Design the piece between the turning spindle of a subsea gripper and its two fingers. It also closes the oil cylinder in the spindle.

Datum: the spindle's front face, 100 mm in diameter, with z forward. The cylinder's mouth is 39 mm wide. An oil slot beside it reaches 26.5 mm from the axis and must be sealed in, at 4 MPa. Six M6 threads lie at (±35, ±22) and (0, ±41) mm.

A 16 mm piston rod comes through the middle, with a 16 × 24 × 5 mm seal. A toothed ring, 0.4 mm thick, is pressed into the seal's bore behind it and keeps it in. The rod drives a 24 mm thick crosshead, whose back comes to z = 21 mm. The fingers are 24 mm thick and turn on 12 mm pins along y, at x = ±15, z = 90 mm. Links pass outside x = ±31 mm.

The piston's 21.4 kN comes back through the pins. The jaw also holds 65 kg, 163 mm ahead of the datum. Seawater, no paint. Four a year.

Titanium grade 2 lives bare in seawater, and four a year are milled from the block, so flange and cheeks are one piece.

The 14 mm flange has a short spigot that centres it in the cylinder's mouth. An O-ring groove starts 29.5 mm from the axis, outside the oil slot, and the six sunk screws lie outside the groove. The rod seal drops into a 24 mm seat from the oil side.

Two cheeks, 12.7 mm thick, stand 24.6 mm apart, which leaves crosshead and fingers 0.3 mm a side. They are 54 mm wide and so clear the links by 4 mm. At the pin holes each cheek has 381 mm² left, and 10.7 kN gives 28 MPa. The 65 kg pushing sideways adds about 33 MPa at the root. Yield is about 275 MPa.

The roots have an 8.2 mm radius, about as large as the crosshead allows at the back of its stroke.

CAD program (build123d, mm):

```python
"""Palm. The spindle's front face, the brief's datum, is at z = 188 here."""

import math
from build123d import *

Y = Vector(0, 1, 0)
Z = Vector(0, 0, 1)
ORIGIN = Vector(0, 0, 0)


def level(spots, z):
    return [Vector(x, y, z) for x, y in spots]


def corners(dx, dy, x=0, y=0):
    return [(x + i * dx, y + j * dy) for i in (-1, 1) for j in (-1, 1)]


PORT_THREADS = {14: (1.5, 12.5), 18: (1.5, 16.5), 20: (1.5, 18.5), 27: (2, 25), 33: (2, 31)}  # ISO 9974 ports
METRIC = {3: (0.5, 2.5, 3.4, 6.5, 5.5, 2.5), 4: (0.7, 3.3, 4.5, 8.2, 7, 3), 5: (0.8, 4.2, 5.5, 9.5, 8.5, 4),
          6: (1, 5, 6.6, 11, 10, 5), 8: (1.25, 6.8, 9, 14.5, 13, 6), 10: (1.5, 8.5, 11, 18, 16, 8),
          12: (1.75, 10.2, 13.5, 19.5, 18, 10), 16: (2, 14, 17.5, 26, 24, 14), 60: (2, 58), **PORT_THREADS}
LEAD_IN = 0.5
FACE_SEAL_W, FACE_SEAL_H = 4, 2.3  # the seat of an O-ring of 3 mm cord
PALM_Z, PALM_T, PALM_D = 188, 14, 100
JAW_MOUTH = 39
PALM_SCREWS = (*corners(35, 22), (0, -41), (0, 41))
FINGER_PIVOT = (278, 15)
JAW_HALF = 12
JAW_PLAY = 0.3
PALM_CHEEK = 25
JAW_HOLE = 12.03
ROD_SEAL_OD = 24


def seat(at=ORIGIN, way=Z, x=None):
    """A place whose z points along way."""
    return Plane(origin=at, z_dir=way, x_dir=x).location


def path(points, closed=False):
    """Straight edges through points, with an arc at each corner that has a radius."""
    turns = []
    for k, point in enumerate(points):
        here = Vector(*point[:2])
        if len(point) == 2:
            turns.append((here,))
            continue
        back, on = ((Vector(*points[i % len(points)][:2]) - here).normalized() for i in (k - 1, k + 1))
        half, r = math.acos(back.dot(on)) / 2, point[2]
        turns.append((here + back * r / math.tan(half), here + (back + on).normalized() * (r / math.sin(half) - r), here + on * r / math.tan(half)))
    return linked(turns, closed)


def linked(turns, closed):
    edges = []
    for k, turn in enumerate(turns):
        if len(turn) == 3:
            edges.append(Edge.make_three_point_arc(*turn))
        if closed or k + 1 < len(turns):
            edges.append(Edge.make_line(turn[-1], turns[(k + 1) % len(turns)][0]))
    return Wire(edges)


def outline(points):
    return Face(path(points, closed=True))


def oblong(x0, x1, y0, y1, r=0):
    return outline([(x, y, r) if r else (x, y) for x, y in ((x0, y0), (x1, y0), (x1, y1), (x0, y1))])


def pad(sketch, start, end, plane=Plane.XY, mode=Mode.ADD):
    extrude(plane.offset(start) * sketch, end - start, dir=plane.z_dir, mode=mode)


def turned(profile, edge=LEAD_IN, place=Location()):
    """Revolves a profile about z, with a chamfer on each square outside corner that has room for one; drilled holes have none."""
    points, spots = [], [Vector(*p[:2]) for p in profile]
    sense = sum(a.cross(b).Z for a, b in zip(spots, (*spots[1:], spots[0])))
    for k, here in enumerate(spots):
        back, on = spots[k - 1] - here, spots[(k + 1) % len(spots)] - here
        square = abs(back.dot(on)) < 1e-6 and on.cross(back).Z * sense > 0
        at_end = here.Y in (min(p.Y for p in spots), max(p.Y for p in spots))
        drill = (12 if at_end else 20) if (back + on).X > 0 else 0
        if edge and square and here.X > drill and len(profile[k]) == 2 and min(back.length, on.length) > 9 * edge:
            points += [tuple(here + leg.normalized() * edge)[:2] for leg in (back, on)]
        else:
            points.append(profile[k])
    revolve(place * (Plane.XZ * outline(points)), Axis.Z.located(place))


def ring(bore, outside, z0, z1, edge=0):
    turned(((bore / 2, z0), (outside / 2, z0), (outside / 2, z1), (bore / 2, z1)), edge)


def bosses(d, spots, way, length, mode=Mode.ADD):
    with Locations(*[seat(spot, way) for spot in spots]):
        Cylinder(d / 2, length, align=(Align.CENTER, Align.CENTER, Align.MIN), mode=mode)


def drilled(d, spots, way, depth):
    bosses(d, spots, way, depth, Mode.SUBTRACT)


def bored(d, spots, way, depth):
    """A seat with its lead-in."""
    drilled(d, spots, way, depth)
    with Locations(*[seat(spot, way) for spot in spots]):
        Cone(d / 2 + LEAD_IN, d / 2, LEAD_IN, align=(Align.CENTER, Align.CENTER, Align.MIN), mode=Mode.SUBTRACT)


def cleared(m, spots, way, depth, sink=0):
    """Clearance holes for screws, counterbored by sink."""
    drilled(METRIC[m][2], spots, way, depth)
    if sink:
        drilled(METRIC[m][3], spots, way, sink)


top, pivot = PALM_Z + PALM_T, FINGER_PIVOT[0]
with BuildPart() as palm:
    ring(0, PALM_D, PALM_Z, top)
    ring(0, JAW_MOUTH - 0.06, PALM_Z - 3, PALM_Z)
    for s in (-1, 1):
        inner, outer = s * (JAW_HALF + JAW_PLAY), s * PALM_CHEEK
        pad(outline([(0, top), (0, top - 1), (s * 35, top - 1), (s * 35, top), (outer, top, 8.2), (outer, pivot + 14, 4), (inner, pivot + 14),
                     (inner, top, 8.2)]), -27, 27, Plane.YZ)
    revolve(Plane.XZ * oblong(29.5, 29.5 + FACE_SEAL_W, PALM_Z, PALM_Z + FACE_SEAL_H), Axis.Z, mode=Mode.SUBTRACT)  # for an O-ring 60 x 3
    drilled(25.4 * 41 / 64, [Z * (top + 5)], -Z, 25)
    bored(ROD_SEAL_OD, [Z * (PALM_Z - 3)], Z, 7)
    cleared(6, level(PALM_SCREWS, top), -Z, PALM_T, sink=6.5)
    drilled(JAW_HOLE, [(s * FINGER_PIVOT[1], -35, pivot) for s in (-1, 1)], Y, 70)

result = palm.part
```
